This plate closes the front of a sealed camera pod and sets the camera's aim. The window's centre on the front face is the origin, with y up. The pod's tube has a recess 9.2 mm deep, 78.7 mm high at x = 34 and 69 mm at its open side, x = -30.5; a 1 mm O-ring lies on its land. M3 tie rods pull from behind at (15, +-33.5) and (-17, +-31.8). A 48.9 mm ring, 3.5 thick, holds flush glass. Behind it comes the 45 mm lens barrel. The camera's cradle brings 5 W and two M3 screws at (+-18, -26.4). At (24.5, 29) a wiper's 5 mm sleeve passes on a 1 mm O-ring, which a 1 mm steel gland, glued on the front face, keeps in. The wiper's 2 mm pin, on a 5.5 mm radius, reaches 1.5 mm in and needs stops 80 degrees apart, which halt it at 52 and 132 degrees clockwise from +x, seen from the front. The wiper motor's mount, 11 x 15.5 mm, reaches 5.5 mm into the back, with M2.5 screws at (24.5 +-2.7, 17.2). 150 a year, for dust and splashes.

Aim and heat both ask for metal bearing on metal, so I mill the plate from 6061, front first, then back.

- Its back bears directly on the tube's land. Round that face runs a step 0.8 mm deep, which squeezes the 1 mm O-ring by a fifth however hard the tie rods pull.
- The plate is 9.2 mm thick, flush with the tube. The tie rods' threads are 6.2 mm deep and blind, so no screw shows or leaks at the front.
- The window's seat is 49 mm wide and 3.5 mm deep. Behind it a 46 mm hole clears the lens barrel by 0.5 mm all round.
- A pocket 5.7 mm deep takes the motor's mount and leaves 3.5 mm of front wall. Only the wiper's sleeve passes it, through a 5.2 mm hole with the O-ring's seat in front.
- The wiper's pin runs in a curved slot 2.4 mm wide and 2 mm deep. Its ends are the two stops, so no extra part is needed.

CAD program (build123d, mm):

```python
"""Camera plate. Only the window and the wiper's sealed shaft pass through it."""

import math
from build123d import *

PITCH = {1.6: 0.35, 2: 0.4, 2.5: 0.45, 3: 0.5, 4: 0.7, 5: 0.8, 6: 1, 8: 1.25}
CORD_DEPTH = 0.8
CORD_GROOVE = 1.4
POD_IN = -36
POD_OUT = 30.5
POD_TALL = 88
POD_SHORT = 78
POD_NOSE_R = 5
POD_SEAM = 0.3
POD_LIPS = (2, 0, 4.5)
POD_SHOULDER_R = 3
FRONT_T = 9.2
TIES = [(x, s * y) for x, y in ((-15, 33.5), (17, 31.8)) for s in (-1, 1)]
WINDOW_D = 49
WINDOW_BEVEL = 2
RING_T = 3.5
APERTURE = 46
CRADLE_SCREWS = ((-18, -26.4), (18, -26.4))
WIPER_AT = (24.5, 29)
WIPER_SWEEP, WIPER_LUG, LUG_ANGLE, LUG_SLOT = 80, (5.5, 2, 2.7), -52, (2.4, 2)  # the lug's radius, diameter and length, and its slot's width and depth
N20_SINK = 4
SLEEVE_D = 5
WIPER_BORE = SLEEVE_D + 0.2
O_RING_SEAT = (SLEEVE_D + 1.7, 1.3)
MOUNT_W = 11
MOUNT_Y = (7, -6.3, -8.5, -15)
MOUNT_FLOOR = 1.5
MOUNT_SCREWS = ((-2.7, -11.8), (2.7, -11.8))
TIE_TAP = 6.2
UP = (0, 0, 1)
DOWN = (0, 0, -1)
RIGHT = (1, 0, 0)
BACK = (0, 1, 0)
UNDER = (Align.CENTER, Align.CENTER, Align.MAX)


def at(point, z=UP, x=None):
    """A place whose z axis points along z."""
    return Plane(origin=point, x_dir=x or (BACK if abs(z[0]) > 0.9 else RIGHT), z_dir=z).location


def bore(d, depth, lead_in=0):
    Cylinder(d / 2, depth, align=UNDER, mode=Mode.SUBTRACT)
    if lead_in:
        Cone(d / 2, d / 2 + lead_in, lead_in, align=UNDER, mode=Mode.SUBTRACT)


def tapped(d, depth):
    """A blind thread, with its core drilled on."""
    bore(d, depth)
    bore(d - PITCH[d], depth + 2 * PITCH[d])


def pod_outline(insets, radius, side=1, beyond=0):
    """The tapered section, set in from its inner side, outer side, and top and bottom."""
    inner, outer = POD_IN + insets[0], POD_OUT - insets[1] + beyond
    half = lambda x: (POD_TALL + (POD_SHORT - POD_TALL) * (x - POD_IN) / (POD_OUT - POD_IN)) / 2 - insets[2]
    with BuildSketch() as outline:
        Polygon(*[(side * x, side * s * half(x)) for x, s in ((inner, -1), (outer, -1), (outer, 1), (inner, 1))], align=None)
        fillet([v for v in outline.vertices() if insets[1] or not insets[2] or side * v.X < 0], radius)
    return outline.sketch


def pod_shoulder(side=1):
    """Each end plate bears on the tube's land inside this line, metal on metal, which sets its aim and carries its heat. Its seal lies outside, between shoulder and lip."""
    return pod_outline([lip + CORD_GROOVE for lip in POD_LIPS], POD_SHOULDER_R, side)


def round_nose(side):
    """Rounds the front edge of the outer side."""
    with BuildSketch(Plane.XZ) as corner:
        with Locations((side * POD_OUT, 0)):
            Rectangle(2 * POD_NOSE_R, 2 * POD_NOSE_R)
        with Locations((side * (POD_OUT - POD_NOSE_R), -POD_NOSE_R)):
            Circle(POD_NOSE_R, mode=Mode.SUBTRACT)
    extrude(corner.sketch, POD_TALL, both=True, mode=Mode.SUBTRACT)


PLATE_INSETS = (POD_LIPS[0] + POD_SEAM, 0, POD_LIPS[2] + POD_SEAM)


def from_behind(places):
    return Locations(*[at((x, y, -FRONT_T), DOWN) for x, y in places])


def front_plate(side):
    """The plate's blank. A side of -1 mirrors the x values of POD_IN, POD_OUT and TIES."""
    with BuildPart() as plate:
        extrude(pod_outline(PLATE_INSETS, 3.2, side), FRONT_T - CORD_DEPTH, dir=DOWN)
        extrude(pod_shoulder(side), FRONT_T, dir=DOWN)
        round_nose(side)
        with from_behind([(side * x, y) for x, y in TIES]):
            tapped(3, TIE_TAP)
    return plate.part


def lug_path():
    radius, d, _ = WIPER_LUG
    spare = math.degrees((LUG_SLOT[0] - d) / 2 / radius)
    return Edge.make_circle(radius, start_angle=LUG_ANGLE - WIPER_SWEEP + spare, end_angle=LUG_ANGLE - spare)


MOUNT_SINK = N20_SINK + MOUNT_FLOOR + 0.2

with BuildPart() as plate:
    add(front_plate(-1))
    bore(WINDOW_D, RING_T, WINDOW_BEVEL)
    bore(APERTURE, FRONT_T)
    with Locations(WIPER_AT):
        bore(WIPER_BORE, FRONT_T)
        bore(*O_RING_SEAT)
    with BuildSketch(Plane(origin=WIPER_AT)):  # the wiper finds its park at one end
        SlotArc(lug_path(), LUG_SLOT[0])
    extrude(amount=-LUG_SLOT[1], mode=Mode.SUBTRACT)
    with BuildSketch(Plane.XY.offset(-FRONT_T)):  # room for the wiper's gearbox on its mount
        with Locations((WIPER_AT[0], WIPER_AT[1] + (MOUNT_Y[0] + MOUNT_Y[2]) / 2)):
            RectangleRounded(MOUNT_W + 1.4, MOUNT_Y[0] - MOUNT_Y[2] + 0.6, 1.6)
    extrude(amount=MOUNT_SINK, mode=Mode.SUBTRACT)
    with from_behind([(WIPER_AT[0] + x, WIPER_AT[1] + y) for x, y in MOUNT_SCREWS]):
        tapped(2.5, 6)
    with from_behind(CRADLE_SCREWS):
        tapped(3, 6)

result = plate.part
```
